- Links a walking robot's foot servo to the joint above it. Two per robot, 800 a year.
- Datum: the foot servo's axis, running fore and aft, and the middle of its case.
- Discs on that axis, 25.5 mm ahead and behind, each with four screw places on a 14 mm circle. The front one drives and has a centre screw with a 6.9 mm flange; the rear one turns freely and slides on its pivot, 0.6 mm in and 0.4 mm out: pushed in, it lets a coated fork pass, and its screws then draw it out to the ear.
- Servo case: 38 mm long, reaching 30 mm to the outer side and 10 mm up, corners rounded to 1.2 mm. It rolls 30° either way under the bracket.
- Above: a flat sheet base, 54 mm across the robot and 22.5 fore and aft, with four 2.2 mm holes on a 14 mm circle at 45°. Its centre is 10 mm ahead of the datum.
- The sole's top is 12.5 mm below the axis.
- Load: 1.7 N m at most about the axis.

Height is set by the servo's outer corner. At 30° of roll it rises to 28.8 sin 30° + 8.8 cos 30° + 1.2 = 23.2 mm above the axis, just where the wide base overhead passes. So this bracket's outer face, on which that base sits, is 23.5 mm up. That leaves 0.3 mm, and every millimetre more would raise the robot.

The form is a U of 1.5 mm aluminium, laser-cut, folded twice and powder-coated. Its ears' inner faces are 51 mm apart, on the two discs, with four 2.2 mm holes and an 8 mm hole in each.

The ears are 22.5 mm wide with round ends. They reach 11.25 mm below the axis at any roll angle, 1.25 mm above the sole.

Four 2.2 mm holes in the base sit 10 mm ahead of the middle to meet the piece above.

The part in CadQuery (millimetres):

```python
"""Ankle bracket, drawn upside down: the base's outer face is on z = 0, the foot servo's axis runs along x at z = 23.5, and +x is ahead. x = 0 is the middle of the servo's case."""

import math
import cadquery as cq

SHEET = 1.5
BEND_R = SHEET
BEND = 2 * SHEET
M2_CLOSE = 2.2
FORK = 25.5  # from the servo's middle to the faces of horn and idler
SCREW_CIRCLE, CENTRE_HOLE = 14, 8
EAR_W = 22.5
ANKLE_REACH = 23.5
ANKLE_SETBACK = 10


def sin(a):
    return math.sin(math.radians(a))


def cos(a):
    return math.cos(math.radians(a))


def ring(start=0):
    """The four screws of a horn."""
    return [(SCREW_CIRCLE / 2 * cos(start + a), SCREW_CIRCLE / 2 * sin(start + a)) for a in range(0, 360, 90)]


reach = ANKLE_REACH
pattern_x = ANKLE_SETBACK

# The ears' outline, right across the bracket, with the outside of the bends
bracket = (
    cq.Workplane("YZ")
    .moveTo(-EAR_W / 2, 0)
    .lineTo(EAR_W / 2, 0)
    .lineTo(EAR_W / 2, reach)
    .threePointArc((0, reach + EAR_W / 2), (-EAR_W / 2, reach))
    .close()
    .extrude(FORK + SHEET, both=True)
    .edges("|Y and <Z")
    .fillet(BEND)
)

# The room between the ears, with the inside of the bends
inside = (
    cq.Workplane("XY", origin=(0, 0, SHEET))
    .box(2 * FORK, 2 * EAR_W, reach + EAR_W, centered=(True, True, False))
    .edges("|Y and <Z")
    .fillet(BEND_R)
)
bracket = bracket.cut(inside)

# Screws in the base
bracket = (
    bracket.copyWorkplane(cq.Workplane("XY", origin=(pattern_x, 0, SHEET)))
    .pushPoints(ring(45))
    .hole(M2_CLOSE)
)

# Horn and idler holes, through both ears
bracket = (
    bracket.copyWorkplane(cq.Workplane("YZ", origin=(FORK + SHEET, 0, reach)))
    .pushPoints([(0, 0)])
    .hole(CENTRE_HOLE)
    .pushPoints(ring())
    .hole(M2_CLOSE)
)

result = bracket
```
